- Diagonal that stiffens the side frames of a cabinet holding two spinning rotors.
- The rotors run at 600 to 1,150 and 1,700 to 2,000 rpm. The cabinet's sway speeds should stay outside these ranges.
- Each side has two bays to brace, one above the other, framed by 30 mm square tube. Datum: the corner between the rear post and the rail above, which meet at 90°.
- Lower bay: 734 mm along the rail, 543 mm down the post. Upper bay: 630 and 571 mm.
- The brace runs from the post's front face up to the rail's underside. One design for both bays and both sides.
- Shaking force: 12 N a rotor at 2,000 rpm with one wafer missing (265 g mm x 209²). Stiffness counts, not strength.
- Cleanroom with dripping water; no paint.
- 240 a year.

A rectangle of welded tube racks by bending its members. A diagonal has to be stretched or squeezed instead, which is far stiffer: 311 mm² x 200,000 MPa / 780 mm gives about 80,000 N/mm along this one. That is the tube alone: in the lower bay it meets the rail 113 mm short of the rail's far end, so the rail still bends there and the bay gets less than half of this stiffness. Whether the sway speeds land outside the running ranges must still be measured.

It is 30 x 3 mm square tube in 304, sawn and welded like the bays around it.

The brace is 780 mm long on its axis and rises at 40°. With its slanted ends it takes 621 mm of the shorter rail's 630, and 521 mm of the lower bay's 543. That is close to the longest that fits both bays, and one length serves all four places. At 45° with the same reach it would need 621 mm of height and fit neither bay.

The ends are mitred 40° for the post and 50° for the rail. A 3 mm hole at mid-length vents the tube while its ends are welded shut.

The part in OpenSCAD (millimetres):

```openscad
// Side brace. Four of them stiffen the cabinet's sides against sway.
// Drawn upright along Z: the origin is on the post's front face, 501 mm below the corner with the rail, and +Y looks away from that corner.

$fn = 96;

TUBE = 30;
TUBE_WALL = 3;
TUBE_R = 4;
WELD_VENT = 3;
SIDE_BRACE_ANGLE = 40;
SIDE_BRACE_LENGTH = 780;  // it rises from the rear post to the rail above

eps = 0.01;

module rounded_square(size, r) {
    offset(r = r)
        square(size - 2 * r, center = true);
}

// Frame tube along Z, its ends mitred toward +Y by the given angles.
module square_tube(length, foot = 0, top = 0) {
    intersection() {
        translate([0, 0, -TUBE])
            linear_extrude(height = length + 2 * TUBE)
                difference() {
                    rounded_square(TUBE, TUBE_R);
                    rounded_square(TUBE - 2 * TUBE_WALL, TUBE_R - TUBE_WALL);
                }

        // side view of the tube between its mitres
        rotate([90, 0, 90])
            linear_extrude(height = 2 * TUBE, center = true)
                polygon([
                    [-TUBE, TUBE * tan(foot)],
                    [TUBE, -TUBE * tan(foot)],
                    [TUBE, length - TUBE * tan(top)],
                    [-TUBE, length + TUBE * tan(top)]
                ]);
    }
}

difference() {
    square_tube(SIDE_BRACE_LENGTH, SIDE_BRACE_ANGLE, SIDE_BRACE_ANGLE - 90);

    // weld vent through the +Y wall
    translate([0, TUBE / 2 + eps, SIDE_BRACE_LENGTH / 2])
        rotate([90, 0, 0])
            cylinder(d = WELD_VENT, h = TUBE_WALL + 2 * eps);
}
```
